Where a robot's forearm meets its turning wrist, a reducer's flange lies bare. A ring is needed to cover it against scale and spray and to carry the axis's zero mark.

Heights run forward from the front face of the reducer's flange:

- Flange: 190 mm in diameter, 20 mm thick. Behind it the arm's housing is 202 mm in diameter.
- Twenty M8 socket screws on a 174 mm circle, the first at 9°, hold the reducer to the housing. They may pass through the ring. They are of class 12.9, and their joint must pass a peak of 2625 Nm about the axis.
- The reducer's standing case, 158 mm across, reaches up to 9. Inside it a carrier of 142 mm turns.
- The wrist's turning neck starts at 14.
- A feeler looks for a conical notch, 4 mm wide, at a radius of 89 mm and an angle of 90°, on a face at height 12.
- Quantity: 400 a year.

The cover is concentric with the reducer and needs no screws of its own, since the reducer's twenty can clamp it. I turn it from 6061-T6 tube, which wastes little metal at this diameter.

A skirt with a 190.4 mm bore slips over the flange and ends 0.5 mm short of the housing, so the ring seats on the flange and not on the housing. Outside, the skirt matches the housing's 202 mm, then swells to 208 mm.

In front the bore clears the case at 158.2 mm. A thin lip then closes in to 144 mm, 1 mm from the turning carrier, to keep scale off the seal behind it.

The front face stands at 12 mm, as the feeler requires, and stays 2 mm off the turning neck. The notch lies midway between two screws. Only these screws set the ring's angle, and their 9 mm holes let it turn 0.33° either way. So the axis's zero must be measured and stored once they are tight, and again whenever they have been loosened. The screw heads are sunk 8.5 mm in counterbores with 3.5 mm of floor, so nothing stands out to catch the wrist.

The heads bear on aluminium, which can't take the screws' full torque: a head's bearing face, at least 12.33 mm across, leaves 56 mm² round the 9 mm hole. About 30 kN on that is 540 MPa, and 6061-T6 yields at 275. They must be tightened to 22 Nm only. Each then pulls 22 Nm / (0.2 × 8 mm) = 13.8 kN, which is 246 MPa under its head. At a friction of 0.15 the twenty hold 20 × 13.8 kN × 0.15 × 87 mm = 3.6 kNm, more than the peak of 2625 Nm.

The model, in build123d:

```python
"""Neck ring."""

import math
from collections import namedtuple
from build123d import *

LEAD = 0.8  # lead-in chamfer of seats, spigots and shaft ends


def up(z, x=0, y=0):
    return Plane((x, y, z), (1, 0, 0), (0, 0, 1))


def polar(radius, angle):
    return radius * math.cos(math.radians(angle)), radius * math.sin(math.radians(angle))


def circle_of(count, diameter, start=0):
    return [polar(diameter / 2, start + 360 * k / count) for k in range(count)]


def corners_of(x, y):
    return [(x, y), (-x, y), (-x, -y), (x, -y)]


CLEARANCE = {3: 3.4, 4: 4.5, 5: 5.5, 6: 6.6, 8: 9, 10: 11, 12: 13.5, 16: 17.5, 20: 22, 24: 26}  # ISO 273
HEAD = {3: 5.5, 4: 7, 5: 8.5, 6: 10, 8: 13, 10: 16, 12: 18, 16: 24, 20: 30}  # ISO 4762
MIDDLE = [(0, 0)]
SUBTRACT = Mode.SUBTRACT
Holes = namedtuple("Holes", "plane spots d depth pitch sink through reamed", defaults=(0, None, False, False))
Turned = namedtuple("Turned", "outside inside grooves", defaults=((), ()))


def clear(plane, spots, size, depth, sink=0):
    return Holes(plane, spots, CLEARANCE[size], depth, sink=(HEAD[size] + 1, sink) if sink else None, through=True)


def notch(face):
    """The cone into which a gauge cartridge's feeler drops at the axis's mastering angle"""
    return Holes(face, MIDDLE, 4, 0.5)


def outline(corners, plane=Plane.XY):
    """A face through corners (x, y) or (x, y, radius)."""
    points, ends, edges = [Vector(*c[:2]) for c in corners], [], []
    for k, (corner, here) in enumerate(zip(corners, points)):
        radius = corner[2] if len(corner) > 2 else 0
        before, after = (points[k - 1] - here).normalized(), (points[(k + 1) % len(points)] - here).normalized()
        half = math.radians(before.get_angle(after)) / 2
        reach, rise = radius / math.tan(half), radius / math.sin(half) - radius
        ends.append((here + before * reach, here + (before + after).normalized() * rise, here + after * reach) if radius else (here,))
    for arc, following in zip(ends, ends[1:] + ends[:1]):
        if len(arc) == 3:
            edges.append(Edge.make_three_point_arc(*arc))
        if (following[0] - arc[-1]).length > 1e-4:
            edges.append(Edge.make_line(arc[-1], following[0]))
    return plane.location * Face(Wire(edges))


def oblong(width, length, radius=0, x=0, y=0):
    return [(x + u, y + v, radius) for u, v in corners_of(width / 2, length / 2)]


def slab(corners, plane, height, mode=Mode.ADD, draft=0, edge=0):
    """An outline extruded from a plane, with draft and a radius round its far face."""
    face = outline(corners, plane)
    face = face if face.normal_at().dot(plane.z_dir) > 0 else -face
    solid = Solid.extrude_taper(face, plane.z_dir * height, draft) if draft else Solid.extrude(face, plane.z_dir * height)
    if edge:
        solid = solid.fillet(edge, solid.faces().sort_by(Axis(plane.origin, plane.z_dir))[-1].edges())
    return add(solid, mode=mode)


def spun(corners, plane=Plane.XY, mode=Mode.ADD):
    """A (radius, height) outline revolved about the plane's normal."""
    return revolve(outline(corners, Plane(plane.origin, plane.x_dir, -plane.y_dir)), Axis(plane.origin, plane.z_dir), mode=mode)


def boss(plane, diameter, height, mode=Mode.ADD, draft=0, edge=0, bore=0):
    top = diameter / 2 - height * math.tan(math.radians(draft))
    return spun([(bore / 2, 0), (diameter / 2, 0), (top, height, edge), (bore / 2, height)], plane, mode)


def drill(*groups):
    """Cuts groups of holes. A thread is drawn at its major diameter, over three pitches of core hole."""
    tools = []
    for h in groups:
        radius, core = h.d / 2, round(h.d - h.pitch + 0.01, 1) / 2
        mouth = [(h.sink[0] / 2, 0), (h.sink[0] / 2, -h.sink[1]), (radius, -h.sink[1])] if h.sink else [(radius, 0)]
        floor = h.depth + 3 * h.pitch
        tip = [(0, -h.depth)] if h.through else [(core, -h.depth), (core, -floor)] * bool(h.pitch) + [(0, -floor - 0.6 * core)]
        tool = Solid.revolve(outline([(0, 0), *mouth, (radius, -h.depth), *tip], Plane.XZ), 360, Axis.Z)
        tools += [h.plane.location * Pos(*spot) * tool for spot in h.spots]
    if tools:
        add(tools, mode=SUBTRACT)


def machine(*cuts):
    for c in cuts:
        if c.fit:
            spun([(0, 0), (c.radius, 0), (c.radius, c.height - LEAD), (c.radius + LEAD, c.height), (0, c.height)], c.plane, SUBTRACT)
        elif c.width == c.length == 2 * c.radius:
            boss(c.plane, c.width, c.height, SUBTRACT)
        else:
            slab(oblong(c.width, c.length, c.radius), c.plane, c.height, SUBTRACT)


def steps(start, *stages, way=1):
    """A turned contour from (diameter, end) stages, with a chamfer on each edge and a ramp from one fit to the next; way -1 gives a bore."""
    points, ends = [], [start] + [end for _, end in stages]
    for k, (diameter, end) in enumerate(stages):
        r, others = diameter / 2, [stages[i][0] if 0 <= i < len(stages) else diameter - 9 * way for i in (k - 1, k + 1)]
        first, last = [(diameter - other) * way > 2 * LEAD for other in others]
        before, after = [LEAD * (abs(diameter - other) < 0.2) for other in others]
        points += [(r - way * LEAD, ends[k]), (r, ends[k] + LEAD)] if first else [(r, ends[k] + before)]
        points += [(r, end - LEAD), (r - way * LEAD, end)] if last else [(r, end - after)]
    return points


def bores(start, *stages):
    return steps(start, *stages, way=-1)


def turn(piece):
    inside = piece.inside or [(0, piece.outside[0][1]), (0, piece.outside[-1][1])]
    spun([*piece.outside, *reversed(inside)])
    for mouth, root, start, end in piece.grooves:
        boss(up(start), max(mouth, root), end - start, SUBTRACT, bore=min(mouth, root))


Reducer = namedtuple("Reducer", "flange body output length stand near far bolts circle screw posts", defaults=(1.27,))
WRIST_GEAR = Reducer(190, 158, 142, 65, 5, 14, 34, 12, 174, 8)
A4_GEAR = WRIST_GEAR._replace(bolts=20)


def case_spots(gear):
    return circle_of(gear.bolts, gear.circle, 180 / gear.bolts)


A4_GAUGE_RADIUS = 89
NECK_RING_THICK = 12
HOUSING_END = 101
NECK_SKIRT, NECK_RING_FLOOR = A4_GEAR.near - A4_GEAR.far + 0.5, 3.5  # the neck ring's skirt covers the flange of the A4 reducer
NECK_RING = Turned([(HOUSING_END - LEAD, NECK_SKIRT), (HOUSING_END, NECK_SKIRT + LEAD), (HOUSING_END, -6), (104, 3), (104, NECK_RING_THICK - 3), (101, NECK_RING_THICK)],
                   bores(NECK_SKIRT, (A4_GEAR.flange + 0.4, 0), (A4_GEAR.body + 0.2, 9.5), (144, NECK_RING_THICK)))
NECK_RING_HOLES = [clear(up(NECK_RING_THICK), case_spots(A4_GEAR), 8, NECK_RING_THICK, NECK_RING_THICK - NECK_RING_FLOOR), notch(up(NECK_RING_THICK, 0, A4_GAUGE_RADIUS))]
contour = NECK_RING
cuts = ()
holes = NECK_RING_HOLES

with BuildPart() as piece:
    turn(contour)
    machine(*cuts)
    drill(*holes)

result = piece.part
```
